Each stator tooth needs an insulating cap at both ends, to carry the coil across the steel. Measure height from the end of the steel stack, and x along the tooth from the motor axis.

The tooth is 4.5 wide between x = 16.4 and 25. A 1.5 hole, 2 deep, is open in the steel at x = 24.6. Film 0.2 thick covers both flanks of the tooth between those same x limits and stands 1.5 above the steel. The coil is 52 turns of 0.63 wire, built up to 2.8 thick. Neighbouring caps begin at lines ±15° from the tooth.

At one end of the motor a ring-shaped circuit board, 17 to 25.8 in radius and 1.2 thick, must be carried and centred above the coils. Stay outside radius 15.2 and inside 26.8.

The winding reaches 120 °C and works at 141 V. Two go on each of twelve teeth, so 1.2 million a year.

Thin insulating walls by the million mean injection moulding. I choose PBT with 30 % glass, in a flame-retardant grade, for the 120 °C winding.

A barrel 2 mm high lifts the wire off the steel, with its upper edges rounded to R0.5. It is exactly as wide as the tooth, so the film on both flanks runs straight up its sides and keeps the cap square. One 1.4 mm peg, 1.6 long, is then enough to place it.

Two cheeks, each 0.9 mm thick, hold the turns in. The outer one is 5.5 mm high. The coil tops out at about 4.8, so a board lying on that cheek stays clear of the wire. The inner cheek rises another 1.2 mm, the board's thickness, and twelve of them centre the board by its bore. Its sides stop 0.2 mm short of the lines to the neighbours.

Both ends of the tooth take the same cap, so one mould serves.

CAD program (build123d, mm):

```python
"""Bobbin half. An end cap for the tooth: z = 0 lies on the stack, the peg places it, and the liners on both flanks keep it square."""

from math import cos, radians, tan
from build123d import *

FINE_DRAFT = 0.5
DRAFT = 1
CAST_R = 1
TEETH = 12
TOOTH_W = 4.5
YOKE_AT = 25
SHOE_ROOT = 16.4
TOOTH_ANGLE = 360 / TEETH
BOBBIN_END, BOBBIN_R, CHEEK_T, CHEEK_W, CHEEK_H, CHEEK_GAP = 2, 0.5, 0.9, 11.2, 5.5, 0.2
PEG_X = 24.6
PEG_D = 1.4
PEG_L = 1.6
BOARD_T = 1.2


def slope(angle):
    return tan(radians(angle))


def side(x):
    """A plane across the tooth's length, at that x; its sketch axes are y and z."""
    return Plane.YZ.offset(x)


def turned(points, rounds=(), radius=CAST_R):
    """A solid of revolution about z from (r, z) corners; those listed in rounds are filleted."""
    with BuildPart() as body:
        with BuildSketch(Plane.XZ) as profile:
            Polygon(*points, align=None)
            if rounds:
                fillet([profile.vertices().sort_by_distance(points[k])[0] for k in rounds], radius)
        revolve(axis=Axis.Z)
    return body.part


def pin(d, start, end, draft=0):
    """A cylinder along z, d across at start, that narrows toward end by its draft."""
    tip = d / 2 - abs(end - start) * slope(draft)
    return turned([(0, start), (d / 2, start), (tip, end), (0, end)])


def slot_edge(x, gap):
    """How far from its tooth's middle a piece may reach at x, if it keeps that gap to the slot's centre line."""
    return x * slope(TOOTH_ANGLE / 2) - gap / cos(radians(TOOTH_ANGLE / 2))


inner = SHOE_ROOT - CHEEK_T
with BuildPart() as bobbin:
    # The inner cheek centres the connection board, the outer one carries it
    with BuildSketch():
        edge = [(x, slot_edge(x, CHEEK_GAP)) for x in (inner, SHOE_ROOT)]
        Polygon(*[(x, -y) for x, y in edge], *edge[::-1], align=None)
    extrude(amount=CHEEK_H + BOARD_T, taper=FINE_DRAFT)
    with BuildSketch():
        with Locations((YOKE_AT + CHEEK_T / 2, 0)):
            Rectangle(CHEEK_T, CHEEK_W)
    extrude(amount=CHEEK_H, taper=FINE_DRAFT)
    with BuildSketch(side(inner + CHEEK_T / 2)) as barrel:
        Rectangle(TOOTH_W, BOBBIN_END, align=(Align.CENTER, Align.MIN))
        fillet(barrel.vertices().group_by(Axis.Y)[-1], BOBBIN_R)
    extrude(amount=YOKE_AT - inner)
    with Locations((PEG_X, 0)):
        add(pin(PEG_D, 0, -PEG_L, 2 * DRAFT))

result = bobbin.part
```
